This is the left side of a bench heater's case, 1,500 a year. Datum: middle of the well, bench at z = 0, y to the rear.
- Top plate (z = 102, rear y = 124) and fascia end at x = -74.5. Each has a lip 4 mm further out, 1.4 below its face.
- The fascia leans back 34° from upright; its lower edge is at y = -152, z = 30.5. Its upper edge is at y = -96.9, z = 112.2; from there the front falls to z = 102 at y = -80.7. Under the lower edge it steps back 13 and runs on, parallel to the fascia, down to z = 9.
- Their 2.9 mm screws are at x = -69. Boss ends: z = 90.5 at y = 80 and 108; 11.5 behind the fascia, 13 and 84 up it.
- The base's floor top is z = 12.5; 3.5 mm screws rise at x = -92.5, y = ±76.
- A 173 x 114 rim passes through the top.
- Stow an 8 mm bar square to the fascia, axis x = -108.5, 49 up. It slides out lengthways, never sideways. Its upper end is a head, 11 mm across and 18 long, that rests on a ledge 13.5 behind the fascia and keeps the bar from sliding down through.
- Let warm air out; openings under 2.5 mm. Flame-retardant, wiped with ethanol.
- Stay inside x = -117.5.

The side needs vents, a stowage groove and inward fixings, so I mould it in PC-ABS V0 and draw it sideways. Vents then follow the pull and need no slides. Walls are 2.5 mm with 1 degree of draft on the outside.

The skin thins to 1.2 mm and laps 4 mm over the neighbours' lips, which leaves 0.2 mm for adhesive. Lugs 2.8 mm thick reach in to the four bosses. Their screw slots are open at the inner end, so the core can form them. Two posts stand on the base's floor and take its screws; their upright holes run across the pull, so each needs a sliding core.

A band stands out to x = -113 and carries the groove. The groove's mouth is about 7.7 mm wide, less than the 8 mm bar, so the bar can't roll out. The 8.2 mm seat behind those lips would lock in the mould, so it is drilled afterwards. Five slots, 1.8 x 36 mm, let air out and stay under 2.5 mm.

CAD program (build123d, mm):

```python
"""Left cheek."""

from functools import cache
from math import cos, radians, sin, tan
from build123d import *

UP = (Align.CENTER, Align.CENTER, Align.MIN)
DOWN = (Align.CENTER, Align.CENTER, Align.MAX)
WALL, DRAFT, RIB_DRAFT, GAP = 2.5, 1, 0.5, 0.2
SEAM, SIDE, BAND = 74.5, 99, 113  # half widths
BOTTOM, TOP, REAR = 9, 102, 124
SKIN = 1.2
LAP = 4
CORNER = 3.5
EDGE = 2
LIP_BLEND = 15
SLOPE, FASCIA_H, FASCIA_RISE, LEG = 34, 98.5, 13, 52
PANEL = Plane((0, -152, 30.5), x_dir=(1, 0, 0), z_dir=(0, -cos(radians(SLOPE)), sin(radians(SLOPE))))  # the fascia's face, from its lower edge
LEDGE_FRONT, LEDGE_REAR, BAND_FRONT, BAND_REAR = 96, 35, 44, 13  # heights of the band along each cheek
VENTS, VENT_W, VENT_L, VENT_PITCH, VENT_ANGLE, VENT_AT = 5, 1.8, 36, 6.5, 43, (89.5, 70)
GROOVE_X, GROOVE_UP, GROOVE_W, GROOVE_L = 108.5, 49, 8.2, LEG + 6
GROOVE_LIP = 0.3  # narrows the groove's mouth, so that a tool can't roll out
LUG_X, LUG_W, LUG_T, LUG_WEB = 69, 12, 2.8, 1.6
LUG_LEAN = (SIDE - WALL - LUG_X) * tan(radians(RIB_DRAFT))  # what draft takes off each face of a lug at its screw
TOP_LUGS, FRONT_LUGS = (80, 108), (13, 84)
BOSS_H = 9
CLEAR = 3.4
POST_X = 92.5
POST_Y = 76
POST_W = 7.5
POST_H = 10.5
POST_PILOT = 2.8
FOOT_H = 10
FLOOR = FOOT_H + WALL
BASE_FRONT = -142
BACK_TOP = TOP - CORNER
RIM = (173, 114)
RIM_GAP = 0.4


def on_panel(up, out=0):
    """y and z of a point up the fascia and out from it."""
    return tuple(PANEL.from_local_coords((0, up, out)))[1:]


def at_height(z, out):
    """y and z where a face parallel to the fascia reaches height z."""
    return on_panel((z - on_panel(0, out)[1]) / cos(radians(SLOPE)), out)


def under(x, y, z):
    """A place that faces down."""
    return Location((x, y, z), (180, 0, 0))


def rounded(points, radius):
    with BuildSketch() as shape:
        with BuildLine():
            FilletPolyline(*points, radius=radius, close=True)
        make_face()
    return shape.sketch


@cache
def case_outline():
    """The side view that cheeks and centre section share."""
    lip = (on_panel(FASCIA_H)[1] - TOP) / tan(radians(SLOPE - 2))
    points = [at_height(BOTTOM, -FASCIA_RISE), (REAR - (TOP - BOTTOM) * tan(radians(RIB_DRAFT)), BOTTOM), (REAR, TOP),
              (on_panel(FASCIA_H)[0] + lip, TOP), on_panel(FASCIA_H), on_panel(0), on_panel(-0.5, -FASCIA_RISE)]
    return rounded(points, [CORNER, CORNER, CORNER, LIP_BLEND, CORNER, CORNER, 1])


@cache
def band_outline():
    """The sloping band and the front leg that stand out from each cheek."""
    rear = [(REAR - (TOP - z) * tan(radians(RIB_DRAFT)), z) for z in (BAND_REAR, LEDGE_REAR)]
    points = [at_height(BOTTOM, -FASCIA_RISE), at_height(BOTTOM, -FASCIA_RISE - LEG), at_height(BAND_FRONT, -FASCIA_RISE - LEG), *rear, at_height(LEDGE_FRONT, -FASCIA_RISE)]
    return rounded(points, CORNER)


def inside(outline, depth=WALL):
    return offset(outline, -depth, mode=Mode.PRIVATE)


def drawn(outline, start, end, draft=DRAFT):
    """A side view drawn along x from start to end, narrowing on its way."""
    face = (Plane.YZ.offset(start) * outline).face()
    return extrude(face, abs(end - start), dir=(end - start, 0, 0), taper=draft, mode=Mode.PRIVATE)


def lug_seats():
    """Where the cheeks' lugs meet the bosses of top plate and front; z points into the case."""
    tops = [Plane((0, y, TOP - WALL - BOSS_H), x_dir=(1, 0, 0), z_dir=(0, 0, -1)) for y in TOP_LUGS]
    return tops + [Plane((0, *on_panel(up, -WALL - BOSS_H)), x_dir=(1, 0, 0), z_dir=-PANEL.z_dir) for up in FRONT_LUGS]


def cored(d, depth):
    """A moulded hole, down from z = 0; d is its size half way."""
    lean = depth / 2 * tan(radians(RIB_DRAFT))
    with BuildPart(mode=Mode.PRIVATE) as hole:
        Cone(d / 2 - lean, d / 2 + lean, depth, align=DOWN)
    return hole.part


GROOVE_END = PANEL.location * Location((GROOVE_X, GROOVE_UP, -FASCIA_RISE - LEG - 3))


def groove(half):
    """A slanted U, open to the side."""
    flare = 10 * tan(radians(DRAFT))
    with BuildPart(mode=Mode.PRIVATE) as part:
        with BuildSketch():
            Circle(half)
            Polygon((0, half), (0, -half), (10, -half - flare), (10, half + flare), align=None)
        extrude(amount=GROOVE_L)
    return GROOVE_END * part.part


@cache
def cheek_outside():
    with BuildPart() as outside:
        for outline, width in ((case_outline(), SIDE), (band_outline(), BAND)):
            step = drawn(outline, SEAM, width)
            add(step.fillet(EDGE, step.faces().sort_by(Axis.X)[-1].edges()))
        add(groove(GROOVE_W / 2 - GROOVE_LIP), mode=Mode.SUBTRACT)
    return outside.part


@cache
def moulded_cheek():
    wall = SIDE - WALL
    with BuildPart() as room:
        add(drawn(inside(case_outline()), SEAM, wall))
        add(drawn(inside(band_outline()), SEAM, BAND - WALL))
        add(groove(GROOVE_W / 2 + WALL), mode=Mode.SUBTRACT)
    with BuildSketch() as rebate:
        add(inside(case_outline(), SKIN))
        with Locations((0, BACK_TOP - 2 * GAP)):
            Rectangle(REAR, TOP, align=(Align.MIN, Align.MAX), mode=Mode.SUBTRACT)
    with BuildSketch() as rim_notch:
        with Locations((0, TOP)):
            Rectangle(RIM[1] + 2 * (RIM_GAP + GAP), 8)
    with BuildSketch() as base_notch:
        with Locations((BASE_FRONT - 3 * GAP, BOTTOM - 4)):
            Rectangle(REAR - WALL - CORNER + 3 * GAP - BASE_FRONT, 8, align=Align.MIN)
    with BuildSketch() as posts:
        with Locations((0, FLOOR + POST_H / 2)):
            Rectangle(POST_W, POST_H)
    with BuildPart() as cheek:
        add(cheek_outside())
        add(room.part, mode=Mode.SUBTRACT)
        add(drawn(rebate.sketch, SEAM, SEAM + LAP), mode=Mode.SUBTRACT)
        add(drawn(rim_notch.sketch, SEAM, RIM[0] / 2 + RIM_GAP), mode=Mode.SUBTRACT)
        add(drawn(base_notch.sketch, SEAM, wall), mode=Mode.SUBTRACT)
        with BuildSketch(Plane.YZ.offset(wall)):
            with Locations(VENT_AT):
                with GridLocations(VENT_PITCH, 0, VENTS, 1):
                    SlotOverall(VENT_L, VENT_W, rotation=VENT_ANGLE)
        extrude(amount=WALL, mode=Mode.SUBTRACT)
        for seat in lug_seats():
            with BuildSketch(Plane(seat.from_local_coords((wall, 0, -LUG_LEAN)), x_dir=seat.y_dir, z_dir=(1, 0, 0))):
                Rectangle(LUG_W, LUG_T, align=(Align.CENTER, Align.MIN))
            extrude(amount=LUG_X - LUG_W / 3 - wall, taper=RIB_DRAFT)
            with BuildSketch(Plane(seat.from_local_coords((wall, 0, 1)), x_dir=seat.y_dir, z_dir=(1, 0, 0))):
                Rectangle(LUG_WEB, BOSS_H + 2, align=(Align.CENTER, Align.MAX))
            extrude(amount=SEAM + LAP + GAP - wall, taper=RIB_DRAFT)
            with BuildSketch(seat):  # the slot is open toward the core
                with Locations((LUG_X - LUG_W / 2, 0)):
                    SlotCenterToCenter(LUG_W, CLEAR)
            extrude(amount=LUG_T, both=True, mode=Mode.SUBTRACT)
        post = drawn(posts.sketch, wall, POST_X - POST_W / 2)
        with Locations((0, -POST_Y), (0, POST_Y)):
            add(post.fillet(3, post.faces().sort_by(Axis.X)[0].edges().filter_by(Axis.Z)))
            with Locations(under(POST_X, 0, FLOOR)):
                add(cored(POST_PILOT, POST_H), mode=Mode.SUBTRACT)
    return cheek.part


def make_right_cheek():
    with BuildPart() as cheek:
        add(moulded_cheek())
        with Locations(GROOVE_END):  # the tool's seat is drilled behind the groove's lips
            Cylinder(GROOVE_W / 2, GROOVE_L, align=UP, mode=Mode.SUBTRACT)
    return cheek.part


result = mirror(make_right_cheek(), Plane.YZ)
```
